We need the nosepiece for a microscope that looks up at cell plates. Its axis leans 20° so that only the working objective stands upright. Datum: that axis and the flat underside.

- Six RMS objectives (20.32 x 0.706 thread, 24 mm body, 70 g), every 60°. Shoulders centred at 30 mm radius, 12 mm up; axes splayed 20° outward.
- Two 8 x 16 x 5 bearings, undersides at 0 and 12 mm. A 1 mm wave washer under the upper outer ring takes out the play before that ring is bonded.
- Pinion: module 1, 24 teeth, 5 mm wide from the datum up, at 60 mm centres.
- A fixed plate 2.5 mm below carries a sprung 3.5 mm ball at 43 mm radius, 105° anticlockwise from the working objective seen from above. It must centre every position. A sensor at 36 mm radius must see steel once a turn.

Dry and dark; 400 a year.

Six tilted threads, a gear and two bearing seats must share one axis, so I make them in one piece of 6061-T6: turned, hobbed, then milled on five axes and anodised black.

At 60 mm centres a 24-tooth pinion asks for 96 teeth. Nothing stands outside their root circle, so the hob runs straight through.

The top is a cone falling at 20°, which lies square to the objectives. Each gets a 25 mm spot face about 1.1 mm deep, enough for a complete flat under its 24 mm shoulder. The threads run right through and leave 5 mm of metal between neighbours at the underside. At the rim the teeth are still 6.3 mm high, more than the pinion's 5 mm.

The bearing seats are 16.02 mm, so the upper ring can slide on its washer before bonding. A 14 mm bore between them leaves the shoulders.

Underneath are six 2 mm seats for the ball, and an M3 thread for a steel screw, whose head the sensor sees.

The toothed cone alone holds no objective, gives the ball no seat and shows the sensor no steel, so the program cuts all these holes. The ball seats lie at 43 mm radius, each 45° anticlockwise from an objective seen from above, because the ball's 105° is one step of 60° and 45° more. They are 2 mm deep; the 3.5 mm ball sinks 0.3 mm into them and rests on the rim. The M3 thread stands at 36 mm radius, midway between two objectives, and runs right through the 11 mm of metal there.

CAD program (CadQuery, mm):

```python
"""Turret. A cone on a leaning axis, so that the idle objectives stand clear below the plate."""

import math
import cadquery as cq

TILT = 20
OBJECTIVE_R = 30
OBJECTIVE_H = 12
TURRET_TEETH = 96
MODULE = 1
BACKLASH = 0.05
BEARINGS_Z = (0, 12)
BEARING_W = 5
WAVE_H = 1
BEARING_SEAT = 16.02
OBJECTIVE_THREAD = 20.32  # x 0.706, RMS
SPOT_FACE = 25
DETENT_R = 43
DETENT_ANGLE = 15  # from +x; the working objective stands on -y
DETENT_SEAT = 2
INDEX_R = 36
INDEX_THREAD = 3


def gear(teeth):
    """Involute teeth of 20 degrees, one of them on +x."""
    pitch = MODULE * teeth / 2
    base, root, tip = pitch * math.cos(math.radians(20)), pitch - 1.25 * MODULE, pitch + MODULE

    def involute(r):
        angle = math.acos(min(base / r, 1))
        return math.tan(angle) - angle

    def point(k, r, side):
        angle = 2 * math.pi * k / teeth + side * ((math.pi * MODULE / 2 - BACKLASH) / (2 * pitch) + involute(pitch) - involute(r))
        return r * math.cos(angle), r * math.sin(angle)

    outline = cq.Workplane("XY").moveTo(*point(0, root, -1))
    for k in range(teeth):
        if k > 0:
            outline = outline.lineTo(*point(k, root, -1))
        outline = (
            outline.threePointArc(point(k, pitch, -1), point(k, tip, -1))
            .lineTo(*point(k, tip, 1))
            .threePointArc(point(k, pitch, 1), point(k, root, 1))
        )
    return outline.close()


def turret_height(r):
    return OBJECTIVE_H + 1.2 + (OBJECTIVE_R - r) * math.tan(math.radians(TILT))


def drill(d, start, end):
    """A round hole along z, from one height to another."""
    return cq.Workplane("XY", origin=(0, 0, start)).circle(d / 2).extrude(end - start)


rim = MODULE * (TURRET_TEETH / 2 + 2)
seat_r = BEARING_SEAT / 2
upper_seat = BEARINGS_Z[1] - WAVE_H

# Cone with the bore and both bearing seats
cone = (
    cq.Workplane("XZ")
    .polyline([
        (seat_r, 0),
        (rim, 0),
        (rim, turret_height(rim)),
        (14, turret_height(14)),
        (seat_r, turret_height(14)),
        (seat_r, upper_seat),
        (7, upper_seat),
        (7, BEARING_W),
        (seat_r, BEARING_W),
    ])
    .close()
    .revolve(360, (0, 0, 0), (0, 1, 0))
)

# Spot faces down to the shoulders, and threads right through; threads are drawn as plain holes of their full diameter
spot_face, thread = (
    drill(d, start, 1.5).rotate((0, 0, 0), (1, 0, 0), TILT).translate((0, -OBJECTIVE_R, OBJECTIVE_H))
    for d, start in ((SPOT_FACE, 0), (OBJECTIVE_THREAD, -18.5))
)
ball_seat = drill(DETENT_SEAT, 0, 2).translate((DETENT_R, 0, 0)).rotate((0, 0, 0), (0, 0, 1), DETENT_ANGLE)
for k in range(6):
    for hole in (spot_face, thread, ball_seat):
        cone = cone.cut(hole.rotate((0, 0, 0), (0, 0, 1), 60 * k))

# The thread of the steel screw that the sensor sees, midway between two objectives
cone = cone.cut(drill(INDEX_THREAD, 0, 13).translate((INDEX_R, 0, 0)).rotate((0, 0, 0), (0, 0, 1), 60))

result = cone.intersect(gear(TURRET_TEETH).extrude(20))
```
